Each arm of a wearable toy swings 180° about the end of its handle. We need the piece that turns with the arm inside the handle's barrel, steadies it, stops it at both ends and takes its spring.

Datum: Y outward along the swing axis from the handle's middle, X forward, Z up.
- Handle: bearing bore 11.8 at Y 58–60; barrel bore 24.4 from there to Y 84. Three stop webs between Y 72 and 81.8, on both sides, have their faces at Z −1.26 and start 6.5 from the axis.
- Arm, in two halves: bore 12.2 from Y 84; then a room at Y 86.25–89.4 with flats at X ±12.2. A slot, X 5–12, Z ±1.5, joins it to the barrel.
- A 7.4 × 3 bar slides through on the axis.
- Torsion spring: coils at Y 61–68, inside radius 6.5 when wound. Its leg, at Y 68.1, crosses Z 0 at X 8.3 and pushes outward with 5 to 20 N.

100,000 a year, wet.

One ABS moulding does the four jobs, since all of them lie along one axis.

- **Tube:** 12 mm at the head, drafted to 11.5 at the handle's bearing. The 8.2 mm bore clears the bar's 8.0 mm diagonal. The coils keep over 0.6 mm of room even when wound.
- **Head:** a 24 × 16.4 mm plate, 2.8 thick. The arm's flats key it, and its two halves shut it in, so it needs no screw.
- **Stop:** a radial rib 2.6 mm wide, out to 11.5 mm. It lands on the webs in front, and after half a turn on those behind.
- **Spring post:** 2.3 mm thick, on the rib's end, 10.15 mm from the axis. The leg bears 1.3 mm from its root, so 20 N gives about 22 MPa. That is the hot spot, and a reason not to store the toy with its arms back.

The mould parts under the head, and tube, rib and post all draw along the axis.

CAD program (OpenSCAD, mm):

```openscad
// Sleeve. Turns with the arm, which shuts its head in: the swing's second bearing, its stop and its spring post.

$fn = 96;
eps = 0.01;

FIT_DRAFT = 0.6;  // the spring post; tube, rib and bore are given 0.55
TUBE_DRAFT = 0.55;
SLEEVE_Y = 57;
SLEEVE_HEAD = [86.4, 89.2];
SLEEVE_D = 12;
SLEEVE_BORE = 8.2;
COIL_R = 7.5;
COIL_WIRE = 0.9;

HEAD_SIZE = [24, 16.4];
HEAD_CORNER = 2;
HEAD_EDGE = 0.3;
TUBE_EDGE = 0.4;
RIB_X = 4.8;
RIB_WIDTH = 2.64;
RIB_END = 69.4;
POST_D = 2.3;
POST_END = 66;

post_r = norm([COIL_R + COIL_WIRE / 2 + 1.15, 4.5]);

// Plans in (X, -Z), heights along +Y
module along_y() {
    rotate([-90, 0, 0]) children();
}

module tube() {
    slope = tan(TUBE_DRAFT);
    end_r = SLEEVE_D / 2 - (SLEEVE_HEAD[0] - SLEEVE_Y) * slope;
    rotate_extrude()
        polygon([
            [0, SLEEVE_Y],
            [end_r - TUBE_EDGE, SLEEVE_Y],
            [end_r + TUBE_EDGE * slope, SLEEVE_Y + TUBE_EDGE],
            [SLEEVE_D / 2, SLEEVE_HEAD[0]],
            [SLEEVE_D / 2, SLEEVE_HEAD[0] + eps],
            [0, SLEEVE_HEAD[0] + eps]
        ]);
}

module head() {
    height = SLEEVE_HEAD[1] - SLEEVE_HEAD[0];
    translate([0, 0, SLEEVE_HEAD[0]])
        hull()
            for (x = [-1, 1], y = [-1, 1])
                translate([x * (HEAD_SIZE[0] / 2 - HEAD_CORNER), y * (HEAD_SIZE[1] / 2 - HEAD_CORNER), 0]) {
                    cylinder(h = height - HEAD_EDGE, r = HEAD_CORNER);
                    translate([0, 0, height - HEAD_EDGE])
                        cylinder(h = HEAD_EDGE, r1 = HEAD_CORNER, r2 = HEAD_CORNER - HEAD_EDGE);
                }
}

module rib() {
    length = post_r + 1.4 - RIB_X;
    height = SLEEVE_HEAD[0] - RIB_END;
    inset = 2 * height * tan(TUBE_DRAFT);
    translate([RIB_X + length / 2, 0, SLEEVE_HEAD[0]])
        mirror([0, 0, 1])
            linear_extrude(height = height, scale = [1 - inset / length, 1 - inset / RIB_WIDTH])
                square([length, RIB_WIDTH], center = true);
}

module spring_post() {
    slope = tan(FIT_DRAFT);
    height = RIB_END - POST_END;
    translate([post_r, 0, POST_END])
        cylinder(h = height + eps, r1 = POST_D / 2 - height * slope, r2 = POST_D / 2 + eps * slope);
}

// Straight through the head, widening towards the tube's open end
module bore() {
    end_r = SLEEVE_BORE / 2 + (SLEEVE_HEAD[0] - SLEEVE_Y + eps) * tan(TUBE_DRAFT);
    rotate_extrude()
        polygon([
            [0, SLEEVE_Y - eps],
            [end_r, SLEEVE_Y - eps],
            [SLEEVE_BORE / 2, SLEEVE_HEAD[0]],
            [SLEEVE_BORE / 2, SLEEVE_HEAD[1] + eps],
            [0, SLEEVE_HEAD[1] + eps]
        ]);
}

along_y()
    difference() {
        union() {
            tube();
            head();
            rib();  // meets the stop
            spring_post();
        }
        bore();
    }
```
